Two frames cross to form a robot's scissor lift, and this is the inner one, with pivot axes at 0, 165 and 330 mm along its length; it swings from 10° to 50° above level. At 0 it turns on two bracket tongues, 14.5 mm thick and centred 130 mm either side of the middle, each with a bush flange 2.5 mm proud outside, on shoulder screws of 10 × 40 mm with M8 ends; at 165 it holds fixed 10 mm pins for the outer frame, whose arms begin 164.7 mm from the middle; at 330 it turns on 10 mm pins in a crossbar that ends 137.3 mm from the middle, in flanged bushes of 13 mm. Each side bears about 0.5 kN square to its length at 330, a gearbox and motor stand between the sides from 90 mm on when the lift is down, and ten are built a year.

The two sides must swing as one, so I mill both arms and their cross member from a single 20 mm plate of 6061-T6. Bolted arms would need lining up.

Each arm is 22 mm wide, from 140 to 162 mm off the middle. It is weakest at the middle pin, where a 10 mm bore and a 4.5 mm locking hole cross. 500 N × 0.165 m = 83 N·m on 1,020 mm³ gives about 80 MPa, against a yield near 276.

At the lower end a knuckle stands inside each arm and makes a fork 17.7 mm wide. The shoulder screw is held on both sides of the tongue, and its 40 mm shoulder seats on the knuckle's tapped M8 hole.

The cross member lies from 48 to 80 mm, behind the fork and short of the gearbox. M4 screws across the middle pins lock them. The upper holes are 13 mm, for pressed bushes, and all ends are rounded to 10 mm.

The part in build123d (millimetres):

```python
"""Inner frame."""

from build123d import *

UP = (0, 0, 1)
BOTH = (-1, 1)
FLIP = Rot(180, 0, 0)


def spot(x, y, z, way=UP):
    return Location(Plane((x, y, z), z_dir=way))


def grid(xs, ys, z, way=UP):
    return [spot(x, y, z, way) for x in xs for y in ys]


def sunk(spots, depth):
    return [s * Pos(0, 0, -depth) for s in spots]


def pair(size):
    return (-size, size)


CLEAR = {3: 3.4, 4: 4.5, 5: 5.5, 6: 6.6, 8: 9, 10: 11}
LINK = 330
FRAME_T, FRAME_ARM, KNUCKLE, FORK_DEPTH = 20, 22, 24, 20
PIN_D = 10
PIN_THREAD = 8
PIN_SET = 10
BUSH_D = 13
BUSH_GAP = 2.7
TONGUE = 14.5
FORK = BUSH_GAP + TONGUE + 0.5
INNER_HALF = 162
INNER_WEB = (48, 80)
HIGH = (Align.CENTER, Align.CENTER, Align.MAX)
CUT = Mode.SUBTRACT


def bore(spots, d, depth):
    with Locations(*spots):
        Cylinder(d / 2, depth, align=HIGH, mode=CUT)


def turned_over(spots):
    """The same places, seen from the piece that lies against them."""
    return [s * FLIP for s in spots]


def round_corners(sketch, corners, radius):
    fillet([sketch.vertices().sort_by_distance(Vector(c))[0] for c in corners], radius)


FRAME_LOCKS = grid(pair(INNER_HALF - PIN_SET), [LINK / 2], FRAME_T / 2)


def lock_holes(spots, through):
    """For a screw across a pin: clear on its way in, and tapped beyond the pin."""
    bore(spots, CLEAR[4], through / 2)
    bore(turned_over(sunk(spots, through)), 4, through / 2)


half = INNER_HALF
web = INNER_WEB
bushed = False

arm, fork, r = half - FRAME_ARM, half - FRAME_ARM - FORK, FRAME_T / 2
side = [(fork - KNUCKLE, web[0]), (fork - KNUCKLE, -r), (fork, -r), (fork, FORK_DEPTH), (arm, FORK_DEPTH), (arm, -r), (half, -r), (half, LINK + r), (arm, LINK + r), (arm, web[1])]
with BuildPart() as frame:
    with BuildSketch() as outline:
        Polygon(*side, *[(-x, y) for x, y in side[::-1]], align=None)
        round_corners(outline, [(s * side[k][0], side[k][1]) for s in BOTH for k in (0, 3, 4, 9)], 6.5)
    extrude(amount=r, both=True)
    with BuildSketch(Plane.YZ):
        SlotCenterPoint((LINK / 2, 0), (LINK, 0), FRAME_T)
    extrude(amount=half, both=True, mode=Mode.INTERSECT)
    for s in BOTH:
        bore([spot(s * half, 0, 0, (s, 0, 0))], PIN_D, FRAME_ARM)
        bore([spot(s * fork, 0, 0, (s, 0, 0))], PIN_THREAD, KNUCKLE)
        bore([spot(s * half, LINK / 2, 0, (s, 0, 0))], BUSH_D if bushed else PIN_D, FRAME_ARM)
        bore([spot(s * half, LINK, 0, (s, 0, 0))], BUSH_D, FRAME_ARM)
    if not bushed:
        lock_holes(FRAME_LOCKS, FRAME_T)

result = frame.part
```
